Two gripper side plates need a distance piece between them, which also stops the jaws from opening too far.

Take the midpoint between the plates as zero. Their inner faces must stand at 10 mm each way. Each has a 7.0 mm hole, straight for the inner 1.28 mm, and an M4 × 10 countersunk screw whose cone comes 0.2 mm through the plate.

The jaws' tails are 6 mm thick and lie midway. In normal use they stop at 20 degrees. At 22.7 degrees their edges are 5 mm from the piece's axis, and there they should be caught, because the linkage locks at about 30 degrees. The opening cylinder pulls with 185 N at most. One screw goes in first, with only this piece to hold against it. Make 5,000 a year; dust and release spray.

It is a round stop, 10 mm in diameter, so the tails meet it at 22.7 degrees, well before the linkage locks. The load is small and rare, so it needs no hardening. Free-cutting steel 11SMnPb30 turns and taps quickly, and nickel plating keeps the rust off.

The shoulders are 20 mm apart and set the plates' distance. A 6.9 mm spigot at each end, 0.6 mm long, locates the post in the plate's hole, so a blow from a jaw doesn't rest on the screws alone. The M4 thread runs right through. Its mouths are countersunk to 6.1 mm to clear the screws' cones.

Two flats, 8 mm across, take a spanner while the first screw is tightened. They run 6 mm from one shoulder and stop 4 mm from the middle. The tails reach only 3 mm from it, so they always meet the full round.

The model, in FreeCAD:

```python
"""Spacer post. A spigot at each end locates it in the plates; its flats lie clear of the jaws' tails."""

import FreeCAD as App
import Part
from FreeCAD import Vector

M4 = 4
LEAD_IN = 0.3
NOSE_T = 20
SPANNER_AF = 8  # across the two spanner flats
POST_D = 10  # the hard stop of the jaws' tails at 23 degrees, 7 short of the linkage's dead centre
POST_SPIGOT_D, POST_SPIGOT_L, POST_EDGE, POST_MOUTH, POST_FLATS_L = 7, 0.6, 0.2, 6.1, 6
SPIGOT_PLAY = 0.1


def beside_flats(across, d, z, height):
    """What two spanner flats take off a round of diameter d."""
    return [Part.makeBox(d, d, height, Vector(x, -d / 2, z)) for x in (across / 2, -across / 2 - d)]


def chamfered_round(d, height, size):
    """A round centred on the origin, with both rims chamfered."""
    body = Part.makeCylinder(d / 2, height, Vector(0, 0, -height / 2))
    rims = [e for e in body.Edges if isinstance(e.Curve, Part.Circle)]
    return body.makeChamfer(size, rims)


length = NOSE_T + 2 * POST_SPIGOT_L
post = chamfered_round(POST_D, NOSE_T, LEAD_IN)
post = post.fuse(chamfered_round(POST_SPIGOT_D - SPIGOT_PLAY, length, POST_EDGE)).removeSplitter()
for waste in beside_flats(SPANNER_AF, POST_D, NOSE_T / 2 - POST_FLATS_L, POST_FLATS_L):
    post = post.cut(waste)

post = post.cut(Part.makeCylinder(M4 / 2, length, Vector(0, 0, -length / 2)))
sink_depth = (POST_MOUTH - M4) / 2  # 90 degree countersink
for side in (1, -1):
    sink = Part.makeCone(POST_MOUTH / 2, M4 / 2, sink_depth, Vector(0, 0, side * length / 2), Vector(0, 0, -side))
    post = post.cut(sink)

result = post.removeSplitter()
Part.show(result)
```
